This steering knuckle carries one front wheel of a hand-pulled camera dolly and turns ±35° about a fixed vertical kingpin of 30 mm. Take the kingpin's axis at axle height as datum: the thrust faces above and below lie at z = +33 and −21.2 mm, and flanged bushes of 34 mm outside diameter, 11 mm long with 2 mm flanges, run between them. The wheel's stub axle has an M16 thread and seats on a face 37 mm outboard; the wheel's middle is at 67 mm. A tie bar links up 115 mm ahead of the kingpin with an M8 shoulder screw from below, its top face at z = 13 mm with 2 mm for a washer above it. When the dolly rocks on two wheels, one takes 775 N. Make 25 a year.

The wheel load acts 67 mm from the kingpin, so the knuckle must resist 775 × 0.067 = 52 N m. I make the body 50 mm tall, which fills the space between the thrust faces less two flanges and 0.2 mm of play. The bushes' middles are then 39 mm apart and take 1.3 kN each, only 4 MPa on a 30 × 11 mm bearing area.

It is milled from 6061-T6 plate, with the bush seat bored through. A round boss of 23 mm radius leaves 6 mm of wall round the bushes. Outboard it grows into a tapered nose with a flat end for the axle's shoulder. The M16 thread runs in at axle height, between the bushes.

The steering arm is 20 mm wide and 16 mm thick, flush with the top, so its underside lies at z = 15 mm, just above the washer. Fillets of 9 mm ease its root, where steering bends it most.

CAD program (FreeCAD, mm):

```python
"""Near knuckle."""

import FreeCAD as App
import Part
from FreeCAD import Vector

LEAD_IN = 0.5  # chamfer on seats, spigots and shaft ends
FRAME_TOP = 160
TYRE_D = 254
AXLE_Z = TYRE_D / 2
BUSH_D = 34
BUSH_FLANGE = 2
KNUCKLE_R, KNUCKLE_LOW, KNUCKLE_NOSE = 23, -19, 37
KNUCKLE_HIGH = FRAME_TOP - BUSH_FLANGE - AXLE_Z
ARM_L = 115
ARM_W = 20
ARM_T = 16


def seat_bore(d, low, high):
    """A bore along Z with a lead-in at both ends."""
    r = d / 2
    rim = [
        Vector(0, 0, low),
        Vector(r + LEAD_IN, 0, low),
        Vector(r, 0, low + LEAD_IN),
        Vector(r, 0, high - LEAD_IN),
        Vector(r + LEAD_IN, 0, high),
        Vector(0, 0, high),
        Vector(0, 0, low),
    ]
    return Part.Face(Part.makePolygon(rim)).revolve(Vector(0, 0, 0), Vector(0, 0, 1), 360)


def make_near_knuckle():
    """The origin is on the kingpin at axle height."""
    z = KNUCKLE_LOW
    back = Part.Arc(Vector(KNUCKLE_R, 0, z), Vector(0, KNUCKLE_R, z), Vector(-KNUCKLE_R, 0, z)).toShape()
    nose = Part.makePolygon([
        Vector(-KNUCKLE_R, 0, z),
        Vector(-KNUCKLE_R, -20, z),
        Vector(-15, -KNUCKLE_NOSE, z),
        Vector(15, -KNUCKLE_NOSE, z),
        Vector(KNUCKLE_R, -20, z),
        Vector(KNUCKLE_R, 0, z),
    ])
    profile = Part.Wire([back] + nose.Edges)
    body = Part.Face(profile).extrude(Vector(0, 0, KNUCKLE_HIGH - KNUCKLE_LOW))

    z = KNUCKLE_HIGH - ARM_T
    w = ARM_W / 2
    tip = Part.Arc(Vector(-ARM_L, w, z), Vector(-ARM_L - w, 0, z), Vector(-ARM_L, -w, z)).toShape()
    sides = Part.makePolygon([
        Vector(-ARM_L, -w, z),
        Vector(0, -w, z),
        Vector(0, w, z),
        Vector(-ARM_L, w, z),
    ])
    arm = Part.Face(Part.Wire([tip] + sides.Edges)).extrude(Vector(0, 0, ARM_T))

    knuckle = body.fuse(arm).removeSplitter()
    roots = [
        e for e in knuckle.Edges
        if e.BoundBox.ZLength > ARM_T / 2
        and abs(abs(e.CenterOfMass.y) - ARM_W / 2) < 0.01
        and -30 < e.CenterOfMass.x < -15
    ]
    knuckle = knuckle.makeFillet(9, roots)

    knuckle = knuckle.cut(seat_bore(BUSH_D, KNUCKLE_LOW, KNUCKLE_HIGH))
    knuckle = knuckle.cut(Part.makeCylinder(8 / 2, ARM_T, Vector(-ARM_L, 0, KNUCKLE_HIGH - ARM_T)))
    knuckle = knuckle.cut(Part.makeCylinder(16 / 2, KNUCKLE_NOSE, Vector(0, -KNUCKLE_NOSE, 0), Vector(0, 1, 0)))
    return knuckle


result = make_near_knuckle()
Part.show(result)
```
